- Job: keeps a drone's folding arm locked open. A finger lifts it; a spring shuts it.
- Datum: the pivot pin's axis. x runs along the arm, negative toward the body.
- Pivot: 6 mm pin through a lug 30.4 mm wide, whose top is at z = 6 mm.
- Roller: 10 mm across, 30.4 mm long, on a 6 mm pin at x = −82, z = 0. It drops behind a hook 23 mm wide, whose top is at z = 6 mm.
- Spring: 10 mm across, pushes up with 90 N at x = 10 mm; its upper end is at z = 13 mm.
- Magnet: 6 × 3 mm, over a switch at x = −93 mm, with its lower face at z = 12 mm.
- Flat metal lies under the lever at z = −9 mm and must stop its opening.
- Load: 0.55 kN pull along x at rest, 1.7 kN in a hard landing.
- Room: 58 mm wide. Wet, dusty, chemicals.
- 1,600 a year.

Pull and pivot lie on one line, so the lever works as a link and only the spring turns it. I mill it from 7075 as a channel open below: 40 mm wide, with a 31 mm slot that clears the lug and the roller.

The side walls are 4.5 mm thick. At 1.7 kN the pins bear with 1,700 / (2 × 4.5 × 6) = 31 MPa, which is easy for this alloy. That lets me sink a 1.5 mm panel into each side between the pins.

To pass the hook, the roller's underside must rise 11 mm. The tail's lower edge meets the flat after 12° of lift, which raises the roller 82 × sin 12° = 17 mm.

The nose runs 21 mm past the roller for the finger. There the spring's 0.9 N m needs only about 9 N to start with, once a hand has taken the arm's weight. While the 0.55 kN still pulls, the roller drags on its pin: with a friction of 0.15 that is 550 × 0.15 × 3 / 5 = 50 N at the roller, or 50 × 82 / 103 = 40 N more at the nose. So hold the arm up before you lift the lever; that also keeps it from dropping. The roof has shallow pockets for the spring and the magnet, and the arched top leaves metal above both.

The model, in CadQuery:

```python
"""Latch lever. An arched channel about its pivot."""

import math
import cadquery as cq

LATCH_LIFT = 12
HINGE_TOP = 30
LATCH_X = 79
LATCH_Z = 39
ROLLER_X = -3
LATCH_PIN_D = 6
LEVER_W, LEVER_SLOT, LEVER_NOSE, LEVER_TAIL, LEVER_ROOF = 40, 31, -24, 96, 51
LEVER_FOOT = LATCH_Z + ((LEVER_TAIL - LATCH_X) * math.sin(math.radians(LATCH_LIFT)) + HINGE_TOP - LATCH_Z) / math.cos(math.radians(LATCH_LIFT))
SPRING_X = 89
SPRING_SEAT = 32
SPRING_D = 10
SPRING_FITTED = 20
SENSOR_X = -14


def outline(points, plane):
    """A closed sketch; a third number rounds that corner."""
    sketch = plane
    for i, point in enumerate(points):
        before, after = points[i - 1], points[(i + 1) % len(points)]
        at, radius = cq.Vector(*point[:2]), point[2] if len(point) > 2 else 0
        u = (cq.Vector(*before[:2]) - at).normalized()
        v = (cq.Vector(*after[:2]) - at).normalized()
        half = u.getAngle(v) / 2
        reach = radius / math.tan(half)
        start, end = at + u * reach, at + v * reach
        sketch = sketch.lineTo(start.x, start.y) if i else sketch.moveTo(start.x, start.y)
        if radius:
            middle = at + (u + v).normalized() * (radius / math.sin(half) - radius)
            sketch = sketch.threePointArc((middle.x, middle.y), (end.x, end.y))
    return sketch.close()


LEVER_PANEL, LEVER_PANEL_DEPTH = [(-73, -1, 3.5), (-9, -1, 3.5), (-9, 10, 3.5), (-45, 14, 100), (-73, 13, 3.5)], 1.5

nose, tail, foot = LEVER_NOSE - LATCH_X, LEVER_TAIL - LATCH_X, LEVER_FOOT - LATCH_Z
roof = LEVER_ROOF - LATCH_Z

lever = outline(
    [(nose, foot), (tail, foot), (tail, 15, 3), (-70, 20, 160), (nose + 4, 17.5, 6), (nose, 4, 4)],
    cq.Workplane("XZ"),
).extrude(LEVER_W / 2, both=True)

slot = cq.Workplane("XY", origin=(nose, 0, foot)).box(
    tail - nose, LEVER_SLOT, LEVER_ROOF - LEVER_FOOT, centered=(False, True, False)
)
lever = lever.cut(slot)

for side in (-1, 1):
    panel = outline(LEVER_PANEL, cq.Workplane("XZ", origin=(0, -side * LEVER_W / 2, 0)))
    lever = lever.cut(panel.extrude(-side * LEVER_PANEL_DEPTH))

pins = (
    cq.Workplane("XZ")
    .pushPoints([(0, 0), (ROLLER_X - LATCH_X, 0)])
    .circle((LATCH_PIN_D + 0.05) / 2)
    .extrude(LEVER_W / 2, both=True)
)
sensor = cq.Workplane("XY", origin=(SENSOR_X - LATCH_X, 0, roof)).circle(6.1 / 2).extrude(3)
spring = (
    cq.Workplane("XY", origin=(SPRING_X - LATCH_X, 0, roof))
    .circle((SPRING_D + 1) / 2)
    .extrude(SPRING_SEAT + SPRING_FITTED - LEVER_ROOF)
)
lever = lever.cut(pins).cut(sensor).cut(spring)

result = lever
```
